At the foot of each rover leg a knuckle lets the wheel lean. It turns about a sloping tilt axis, our datum, between two walls 66.1 mm apart.

A 20 mm pin carries two taper roller bearings, back to back: 42 mm outside, 15 wide, with a 26 mm spacer between. Their inner rings bear on the walls, with 0.1 mm to spare. Outboard, the leg's housing leaves 31 mm from the axis.

Toward the vehicle's middle, two 8 mm 6061 plates are welded on, square to that direction. Their facing sides are 61.4 mm apart, centred 100 mm from the axis; they carry the suspension arm. A control cable's M8 bolt enters parallel to the axis, 100 mm inboard and 16 below it, from the front or rear face depending on the corner.

A bump loads the wheel with 2.0 kN, 646 mm away lengthwise: 1.29 kN m of twist between plates and axis. 400 a year.

The twist has to pass from the plates into a bearing sleeve, so I mill the sleeve and the tail that carries the plates from one block of 6061 and keep welds out of the joint between them.

The sleeve is 56 mm in diameter, 3 mm clear of the housing, and 64 long; each bearing stands 1 mm proud. The tail is a solid 40 x 64 mm bar that reaches 142.7 mm inboard, 4 mm past the outer plate's face for its weld.

Its shear stress is 1.29 kN m / (0.234 x 64 x 40²) = 54 MPa. The unwelded alloy bears about 138, but the skin beside the plates' seams only about 66. That sets the thickness: a 32 mm tail reaches 1.29 kN m / (0.246 x 64 x 32²) = 80 MPa, 21% too high there, and its skin yields. This place still needs a proof load. I ask the plates' designer to make their openings 40.3 mm high instead of 32.3, 4 mm more above and below, so that the tail goes through.

The bearing seats are bored after welding, 0.035 mm tight, with a 27 mm bore between that keeps the spacer in line. A 6.8 mm hole runs right through the tail and is threaded M8, 23 mm deep, from both faces, so one piece serves every corner.

CAD program (FreeCAD, mm):

```python
"""Knuckle. The tilt axis is Z, with the origin at the sleeve's middle; Y points up and -X toward the vehicle's middle."""

import FreeCAD as App
import Part
from FreeCAD import Vector
from math import acos, atan2, cos, degrees, hypot, radians, sin, sqrt


def sind(angle):
    return sin(radians(angle))


def cosd(angle):
    return cos(radians(angle))


def polar(radius, angle):
    return radius * cosd(angle), radius * sind(angle)


PLATE = 8
LEAD_IN = 0.5
SEAT_GRIP = 0.035  # P7: a bearing's seat in aluminium is so much smaller than its outer ring
TAP_DRILL = {3: 2.5, 4: 3.3, 5: 4.2, 6: 5, 8: 6.8, 10: 8.5}
PROUD = 1
CUP_RELIEF = 3
B32004 = (20, 42, 15, 12)  # taper rollers, back to back: bore, outside, width, width of the cup
PIVOT_SPACER_D = 26
SLEEVE_BORE = PIVOT_SPACER_D + 1
RELIEF_D = {B32004: 37}  # behind a cup, clear of the rollers' cage
SLEEVE_D = 56
SLEEVE_L = 64
TAIL_T, TAIL_DROP, ARM_INSET, KNUCKLE_THREAD = 40, 16, 100, 23  # a tail 32 thick yields beside the plates' seams
TAIL_MIDDLE = -20
TAIL_KNEE = 40
CHEEK_GAP = 61.4
TAIL_L = ARM_INSET + CHEEK_GAP / 2 + PLATE + 4


def bearing_seats(length, bearing, bore):
    """The bore of a sleeve with a taper roller bearing in each end."""
    half, seat, relief = length / 2, (bearing[1] - SEAT_GRIP) / 2, RELIEF_D[bearing] / 2
    floor = half + PROUD - bearing[2]
    upper = [(bore / 2, floor - CUP_RELIEF), (relief, floor - CUP_RELIEF), (relief, floor), (seat, floor), (seat, half - LEAD_IN), (seat + LEAD_IN, half), (0, half)]
    points = [Vector(r, 0, z) for r, z in [(r, -z) for r, z in upper[::-1]] + upper]
    section = Part.Face(Part.makePolygon(points + points[:1]))
    return section.revolve(Vector(0, 0, 0), Vector(0, 0, 1), 360)


top, bottom = TAIL_MIDDLE + TAIL_T / 2, TAIL_MIDDLE - TAIL_T / 2
touch = degrees(atan2(bottom, -TAIL_KNEE) + acos(SLEEVE_D / 2 / hypot(TAIL_KNEE, bottom)))  # where the tail's underside runs into the sleeve

# the fillet between the tail's top and the sleeve
fillet_r = 11
fillet_y = top + fillet_r
fillet_x = -sqrt((SLEEVE_D / 2 + fillet_r) ** 2 - fillet_y ** 2)
fillet_end = degrees(atan2(-fillet_y, -fillet_x))
dx, dy = polar(fillet_r, (fillet_end - 90) / 2)

z = -SLEEVE_L / 2
tail_start = Vector(fillet_x, top, z)
underside_end = Vector(*polar(SLEEVE_D / 2, touch), z)
sleeve_end = Vector(*polar(SLEEVE_D / 2, degrees(atan2(fillet_y, fillet_x))), z)
tail = Part.makePolygon([
    tail_start,
    Vector(-TAIL_L, top, z),
    Vector(-TAIL_L, bottom, z),
    Vector(-TAIL_KNEE, bottom, z),
    underside_end,
])
sleeve = Part.Arc(underside_end, Vector(SLEEVE_D / 2, 0, z), sleeve_end).toShape()
fillet = Part.Arc(sleeve_end, Vector(fillet_x + dx, fillet_y + dy, z), tail_start).toShape()
side = Part.Face(Part.Wire(tail.Edges + [sleeve, fillet]))

knuckle = side.extrude(Vector(0, 0, SLEEVE_L))
knuckle = knuckle.cut(bearing_seats(SLEEVE_L, B32004, SLEEVE_BORE))
knuckle = knuckle.cut(Part.makeCylinder(TAP_DRILL[8] / 2, SLEEVE_L + 2, Vector(-ARM_INSET, -TAIL_DROP, -SLEEVE_L / 2 - 1)))
for start in (-SLEEVE_L / 2 - 1, SLEEVE_L / 2 - KNUCKLE_THREAD):
    # M8 for the coupling, on either face
    knuckle = knuckle.cut(Part.makeCylinder(4, KNUCKLE_THREAD + 1, Vector(-ARM_INSET, -TAIL_DROP, start)))

result = knuckle.removeSplitter()
Part.show(result)
```
